- Fixed half of the magnet that shuts a contactor and holds it shut, without humming. 4,000 a year, two per panel.
- Coil: 2,200 turns on 230 V, 50 Hz.
- Holding load: contact springs 4 x 15 N, return springs 2 x 8 N, auxiliary contact 2 N; 78 N together. When the current stops, the armature must let go.
- Datum: centre of the underside, mm.
- Seat: two rubber pads, 18 x 4, at y ±12, in a nest 22.2 x 58.2.
- Bobbin: rests at height 9. Its bore is 22.3 x 16.3 at the tightest, its flanges 39.2 long in y.
- Armature: 22 x 58, meeting the core at height 24.3 in the middle and at both ends.
- Two closed copper rings, 1.5 x 1.5 in section, each round a pole area of 22 x 4.5, keep up the pull when the main flux passes zero.

The alternating flux sets the sections. The bobbin takes a leg of 22 x 16 mm, so the flux density is 230 / (4.44 x 50 x 2,200 x 0.000352) = 1.34 T, which ordinary electrical steel carries. Each outer leg and the yoke take half the flux. At 9 mm instead of 8 they run at 1.2 T.

Solid steel would heat up from eddy currents, so the E is stacked from 0.5 mm laminations. The die that stamps them also locks them together.

The windows are 12 mm wide and clear the bobbin's flanges by 0.4 mm. Each outer pole has a slot and an edge step, 1.5 mm wide and 2 mm deep, for its copper ring, which encloses half the pole.

The outer pole faces are ground, because a rough fit would hum. The middle leg is 0.15 mm shorter. That gap stays open when the magnet is shut, so leftover magnetism can't hold the armature.

CAD program (FreeCAD, mm):

```python
"""Magnet core."""

import FreeCAD as App
import Part
from FreeCAD import Vector

CORE_LENGTH, STACK, CENTRE_LEG, OUTER_LEG, YOKE = 58, 22, 16, 9, 9
CORE_Z, POLE_FACE, RESIDUAL_GAP = 4.7, 29, 0.15
SHADING, SHADING_DEEP, SHADED = 1.5, 2, 4.5
SHADING_Y = CORE_LENGTH / 2 - SHADING - SHADED / 2


def prism(width, start, end, y=0):
    """A block as deep as the stack, from one level to another, centred on y."""
    return Part.makeBox(STACK, width, end - start, Vector(-STACK / 2, y - width / 2, start))


def e_stack(height):
    """An E of laminations, stacked along x."""
    window = (CORE_LENGTH - CENTRE_LEG) / 2 - OUTER_LEG
    windows = [prism(window, YOKE, height, side * (CENTRE_LEG + window) / 2) for side in (1, -1)]
    return prism(CORE_LENGTH, 0, height).cut(windows)


height = POLE_FACE - CORE_Z
slots = [side * SHADING_Y + edge * (SHADED + SHADING) / 2 for side in (1, -1) for edge in (1, -1)]
core = e_stack(height)
core = core.cut([prism(SHADING, height - SHADING_DEEP, height, y) for y in slots])
core = core.cut(prism(CENTRE_LEG, height - RESIDUAL_GAP, height))  # so that the armature can't stick

result = core.removeSplitter()
Part.show(result)
```
